The last gear of a toy's wheel drive turns the half axle on which the road wheel sits.

Distances along the axle are from the toy's centre plane (mm):
- Axle: steel, 2.0, knurled to 2.1 here, starting at 0.3. Gear and axle must turn as one, at 32 mN m running and 88 mN m with the wheel held.
- Driving pinion: acetal, 10 teeth, module 0.5, shifted +0.3, from 1.7 to 6.9, at 11.5 centres. Reduction 3.6 to 1.
- Centre wall: 1.5 at the axle, 1.6 at the rim of the gear.
- The motor's pinion turns across this gear's outer side; its teeth come in to 4.65.
- Another gear turns free on the same axle. Its face is at 6.5 and it can move out 0.15; it must take this axle's outward thrust.
- The axle can float inward by 0.25.
- 200,000 a year, greased and enclosed.

Two neighbours squeeze the teeth: the centre wall on one side and the motor's pinion on the other. A tooth width of 1.9, from 2.1 to 4.0, fits between them. With the axle fully in, 0.25 remains to the wall; with it fully out by 0.3, 0.35 remains to the pinion.

A 4 mm hub sets that outward limit. It ends at 6.35, 0.15 short of the free gear, and passes the thrust to it before the teeth can touch the motor's pinion. It also lengthens the bore to 4.25, of which 3.65 grips the axle between the two 0.3 lead-ins.

The bore is 1.98, so the 2.1 knurl bites in and carries the torque without a key. At 88 mN m the 36 teeth see 88 / 9 = 9.8 N.

Nylon is tough enough for the press fit and runs against an acetal pinion, so the pair is of unlike plastics. The gear is injection moulded, gated on the face toward the centre wall, where the 0.25 gap keeps the gate mark from rubbing.

The part in CadQuery (millimetres):

```python
"""Output gear."""

import math
import cadquery as cq

MODULE, GEAR, SHIFT, BACKLASH = 0.5, 36, 0.3, 0.06
GEAR_SPACER = 4
PRESS_BORE = 1.98
LEAD_IN = 0.3
OUTPUT_Y = (2.1, 4, 6.35)  # teeth from and to, hub; this hub keeps the teeth off the motor's pinion, and the wheel's keeps the gated face off the centre wall


def tooth_angle(teeth, shift, r):
    """Half the angle that an involute tooth covers at radius r."""
    pressure, pitch = math.radians(20), MODULE * teeth / 2
    at = math.acos(min(pitch * math.cos(pressure) / r, 1))
    thick = MODULE * (math.pi / 2 + 2 * shift * math.tan(pressure)) - BACKLASH / 2
    return thick / (2 * pitch) + math.tan(pressure) - pressure - math.tan(at) + at


def gear_outline(plane, teeth):
    """Involute teeth, one of them on +x; wheels are shifted in."""
    shift, pitch = -SHIFT, MODULE * teeth / 2
    root, tip = pitch + MODULE * (shift - 1.25), pitch + MODULE * (shift + 1)
    start = max(root, pitch * math.cos(math.radians(20)))
    middle = (start + tip) / 2

    def at(r, way, k):
        angle = 2 * math.pi * k / teeth + way * tooth_angle(teeth, shift, r)
        return r * math.cos(angle), r * math.sin(angle)

    outline = plane.moveTo(*at(root, -1, 0))
    for k in range(teeth):
        if k:
            outline = outline.lineTo(*at(root, -1, k))
        outline = (
            outline.lineTo(*at(start, -1, k))
            .threePointArc(at(middle, -1, k), at(tip, -1, k))
            .lineTo(*at(tip, 1, k))
            .threePointArc(at(middle, 1, k), at(start, 1, k))
            .lineTo(*at(root, 1, k))
        )
    return outline.close()


teeth, back, end = OUTPUT_Y

hub = cq.Workplane("XY", origin=(0, 0, back)).circle(GEAR_SPACER / 2).extrude(end - back)

result = (
    gear_outline(cq.Workplane("XY", origin=(0, 0, teeth)), GEAR)
    .extrude(back - teeth)
    .union(hub)
    .faces(">Z")
    .workplane(origin=(0, 0, end))
    .hole(PRESS_BORE)
    .edges(cq.selectors.RadiusNthSelector(0))
    .chamfer(LEAD_IN)
)
```
